In a small outrunner motor that turns at 60,000 rpm, this end piece joins shaft, magnet ring and propeller. Take z = 0 where it seats on the shaft's 3 mm collar, z pointing to the propeller: the shaft is 2 mm across; a steel ring, 14.6 mm inside and 15.6 outside, ends at z = 0.7; twelve magnets 2.7 mm wide line the ring evenly from z = -6.3 to -1.3; and a fixed stator 12 mm across ends at z = -1.3, its coils and bearing tube at -0.5. The propeller's 8.6 mm hub lies at z = 2.5, with M2 screws 5 mm apart that reach in 2 mm. It pushes back with 2 N, torque peaks at 15 mN m, the coils need cooling air, and 6,000 are wanted a year.

Light weight and true running decide it: 7075-T6, with spigot, recess and shaft bore turned in one chucking so that they share an axis. Milling and anodising follow.

A 14.58 mm spigot slips into the ring and is bonded over a solid band 2 mm high. Below it, a comb 1 mm deep has twelve slots of 2.75 mm. They space the 2.7 mm magnets within 0.025 mm, which helps balance. The comb is 13 mm inside and clears the stator by 0.5 mm.

The hub is 2.5 mm thick, which gives the shaft its press length and the propeller screws full thread for their 2 mm. Peak torque loads each screw with only 15 / 5 = 3 N.

Outside the hub the underside is hollowed 0.7 mm to save weight. Six 2.2 mm windows, each with a slanted notch towards the rim, let air through to the coils; the notches are as wide as a 1/8 inch cutter.

The model, in CadQuery:

```python
"""Bell cap. Here z runs from the motor's mounting face toward the propeller; the brief's z = 0 is at CAP_Z, 10.9."""

import cadquery as cq

M2 = 2
TUBE_H = 10.4
STATOR_Z = 4.6
STATOR_H = 5
POLES = 12
GLUE = 0.02
COMB_H, COMB_SLOT = 1, 2.75  # twelve teeth on the cap's spigot space the magnets within 0.025
BELL_D, BELL_BORE, BELL_Z, BELL_H = 15.6, 14.6, 3.9, 7.7
SHAFT_COLLAR_T = 0.5  # the cap is pressed home on this collar, which passes the thrust to the bearing's inner ring
CAP_Z, CAP_SEAT_Z, CAP_TOP = TUBE_H + SHAFT_COLLAR_T, BELL_Z + BELL_H, 13.4
SPIGOT_Z, SPIGOT_D, SPIGOT_BORE = STATOR_Z + STATOR_H, BELL_BORE - GLUE, 13  # the thin ring slips on and is bonded
CAP_RIM_H, CAP_CONE_D, CAP_BOSS_D, CAP_BOSS_H = 0.5, 12, 8, 0.4
HOLLOW_D, HOLLOW_H = 8, 0.7  # the spokes are hollowed from the hub to the spigot
CAP_WINDOWS, WINDOW_R, WINDOW_D, NOTCH_Z, NOTCH_W, NOTCH_SLANT, NOTCH_START = 6, 5.25, 2.2, 12.1, 3.175, 30, 0.45  # slanted notches, as wide as a 1/8 inch cutter
SHAFT_D = 2
LEAD_IN = 0.15
PROP_SCREW_PITCH = 5


def make_bell_cap():
    bore, spigot, foot, boss_z = SHAFT_D / 2, SPIGOT_D / 2, SPIGOT_Z - COMB_H, CAP_TOP - CAP_BOSS_H
    cap = (
        cq.Workplane("XZ")
        .polyline([
            (bore + LEAD_IN, CAP_Z), (HOLLOW_D / 2, CAP_Z), (HOLLOW_D / 2, CAP_Z + HOLLOW_H),
            (SPIGOT_BORE / 2, CAP_Z + HOLLOW_H), (SPIGOT_BORE / 2, foot),
            (spigot - 0.3, foot), (spigot, foot + 0.3), (spigot, CAP_SEAT_Z),
            (BELL_D / 2, CAP_SEAT_Z), (BELL_D / 2, CAP_SEAT_Z + CAP_RIM_H),
            (CAP_CONE_D / 2, boss_z), (CAP_BOSS_D / 2 + CAP_BOSS_H, boss_z),
            (CAP_BOSS_D / 2, CAP_TOP), (bore, CAP_TOP), (bore, CAP_Z + LEAD_IN),
        ])
        .close()
        .revolve(360, (0, 0, 0), (0, 1, 0))
    )
    # The comb: a slot for the end of each magnet
    cap = (
        cap.copyWorkplane(cq.Workplane("XY", origin=(0, 0, foot)))
        .polarArray(SPIGOT_BORE / 2, 0, 360, POLES)
        .rect(2, COMB_SLOT)
        .cutBlind(COMB_H)
    )
    # Cooling windows, each with a notch out to the rim
    cap = (
        cap.copyWorkplane(cq.Workplane("XY"))
        .polarArray(WINDOW_R, 30, 360, CAP_WINDOWS)
        .circle(WINDOW_D / 2)
        .cutBlind(2 * CAP_TOP)
    )
    notch = (
        cq.Workplane("XY", origin=(WINDOW_R, 0, NOTCH_Z))
        .transformed(rotate=(0, 0, NOTCH_SLANT))
        .center(NOTCH_START + 2, 0)
        .slot2D(4 + NOTCH_W, NOTCH_W)
        .extrude(CAP_TOP)
    )
    for i in range(CAP_WINDOWS):
        cap = cap.cut(notch.rotate((0, 0, 0), (0, 0, 1), 30 + i * 360 / CAP_WINDOWS))
    return (
        cap.copyWorkplane(cq.Workplane("XY"))
        .rarray(PROP_SCREW_PITCH, 1, 2, 1)
        .circle(M2 / 2)
        .cutBlind(2 * CAP_TOP)
    )


result = make_bell_cap()
```
